Insulate the slots of a servo motor's stator, twelve to a motor, 36,000 pieces a year.

Measured from the shaft's axis, a slot lies between two teeth set 30 degrees apart. Its flanks run parallel to the teeth, 3.25 mm off each tooth's middle. It starts 28.4 mm out, behind the shoes, and ends at flats 40.25 mm out along each tooth. Corners are rounded by 0.4 and the mouth is 2.6 mm wide. The stack is 120.05 mm long.

A needle lays enamelled wire through the mouth. Then a plastic wedge, 7.1 mm wide and as long as the liner, is pushed in endwise behind the mouth, and the slot is later filled with resin. The inverter's link is 540 V. Between wire and iron there must be at least 2.5 mm of surface at the stack's ends. The winding runs near 126 °C and is rated for 155 °C. Leave as much of the slot as possible to copper.

Folded paper would need a fold at every corner and could shift under the needle. I use a close-fitting profile instead, extruded in PPSU, which stands 180 °C, and cut to length. Other stack lengths then need only another cut.

The wall is 0.5 mm all round and follows the slot. Outer corners have a radius of 0.75, so they clear the slot's 0.4 corners and the walls can lie flat.

Two lips lie behind the tooth shoes. They stop 2.8 mm apart, 0.1 mm back from each side of the mouth, so the needle doesn't catch them. Through this gap the liner can be pinched a little to slide in endwise, after which it springs against the walls. The wedge then shuts the gap. It laps each lip by 2.15 mm, and with the lip's 0.5 mm edge that leaves at least 2.65 mm of surface between wire and iron here too.

It is 126.05 mm long and stands out 3 mm at both ends, which gives the surface distance asked for with some to spare.

The model, in OpenSCAD:

```openscad
// Slot liner. Origin: the shaft's axis, in the middle of the stack. It is pinched a little to go in, and springs against the slot's walls.

$fn = 96;
eps = 0.01;

STATOR_SHEET = 0.35;  // thin, since ten poles make 250 Hz
STATOR_LAMINATIONS = 343;
STACK = STATOR_LAMINATIONS * STATOR_SHEET;
TEETH = 12;
TOOTH_PITCH = 360 / TEETH;
TOOTH_WIDTH = 6.5;
SHOE_BACK = 28.4;  // along the slot
YOKE_FACE = 40.25;  // along the tooth
SLOT_MOUTH = 2.6;  // as wide as the lane that the winding needle has between two coils
LINER = 0.5;  // its wall
LINER_CORNER = 0.25;  // its inner radius
LINER_OVERHANG = 3;  // the creepage at the stack's ends
LINER_GAP = SLOT_MOUTH + 0.2;  // between its lips, which keep out of the needle's way

function turned(place, angle) = [
    place.x * cos(angle) - place.y * sin(angle),
    place.x * sin(angle) + place.y * cos(angle)
];

// Half of a slot's wall, about +x, set in by inset: the corner under the shoe, the one at the yoke, and the slot's middle.
function slot_side(inset) =
    let (half = TOOTH_PITCH / 2, flank = TOOTH_WIDTH / 2 + inset, lip = SHOE_BACK + inset)
    [
        [lip, (flank - lip * sin(half)) / cos(half)],
        turned([YOKE_FACE - inset, flank], -half),
        [(YOKE_FACE - inset) / cos(half), 0]
    ];

// The whole slot, set in by inset. Its corners are round about the same centres at any inset; the yoke's middle is sharp.
module slot(inset) {
    radius = LINER_CORNER + LINER - inset;
    centres = slot_side(LINER_CORNER + LINER);
    hull() {
        for (side = [0, 1])
            mirror([0, side])
                for (i = [0, 1])
                    translate(centres[i]) circle(r = radius);
        polygon([centres[0], centres[1], slot_side(inset)[2]]);
    }
}

// One wall lines the whole slot, and is open only at its mouth.
module liner_section() {
    difference() {
        slot(0);
        slot(LINER);
        translate([SHOE_BACK - eps, -LINER_GAP / 2])
            square([LINER + 2 * eps, LINER_GAP]);
    }
}

linear_extrude(height = STACK + 2 * LINER_OVERHANG, center = true)
    liner_section();
```
